Four leads of 4.4 mm, lying two by two, pass along the axis of a robot's forearm joint through a reducer hub that spins at up to about 3100 rpm, and this part must keep them off it. Measured back from a shoulder in the turning shaft, that shaft grips the part in a 16.1 mm bore for 16.5 mm, the spinning hub surrounds it with a 17 mm bore from 17.5 to 84 mm, and a motor plate with a 20 mm hole ends at 94 mm; ahead of the shoulder is a recess 40 mm wide and 2 mm deep, closed by a neck with a 26 mm opening. The leads twist by ±172° inside, and 200 sleeves are needed a year.

Only one end can be held, and the hub leaves 0.5 mm all round, so the sleeve must stand straight. It is a tube 16 mm outside and 13 mm inside, with a flange 39.7 mm across and 1.9 mm thick at the held end.

The flange has 0.1 mm of end play in its recess. It can tilt by 0.1 / 39.7, which moves the tube by 0.2 mm at the hub's far end, 84 mm away. With the play in the bore, about 0.2 mm of the gap remains. The neck traps the flange, so no screw or glue is needed.

Two by two, the leads measure 10.6 mm across their corners and turn freely in the bore. The tube ends 2 mm beyond the motor plate.

Acetal is slippery for moving leads. The piece is turned on a centre while it is still solid rod, and only then bored to its 1.5 mm wall.

CAD program (OpenSCAD, mm):

```openscad
// J4 cable sleeve. z runs forward along the forearm joint's axis, and the shaft's shoulder lies at z = 70.

$fn = 96;

LEAD = 0.5;
NECK_LENGTH = 68;
NECK_GAP = 1;
J4_POST = 20;
PLATE_T = 4;

J4_END = NECK_LENGTH + NECK_GAP + 3;
J4_SLEEVE = [16, 13];  // outer and inner diameter
FLANGE_D = 39.7;

start = -J4_POST - PLATE_T - 2;
shoulder = J4_END - 2;
end = J4_END - 0.1;

// Half section, radius by z. Every outer corner has a lead-in.
module section() {
    tube_r = J4_SLEEVE[0] / 2;
    bore_r = J4_SLEEVE[1] / 2;
    flange_r = FLANGE_D / 2;

    polygon([
        [tube_r - LEAD, start],
        [tube_r, start + LEAD],
        [tube_r, shoulder],
        [flange_r - LEAD, shoulder],
        [flange_r, shoulder + LEAD],
        [flange_r, end - LEAD],
        [flange_r - LEAD, end],
        [bore_r + LEAD, end],
        [bore_r, end - LEAD],
        [bore_r, start + LEAD],
        [bore_r + LEAD, start]
    ]);
}

rotate_extrude() section();
```
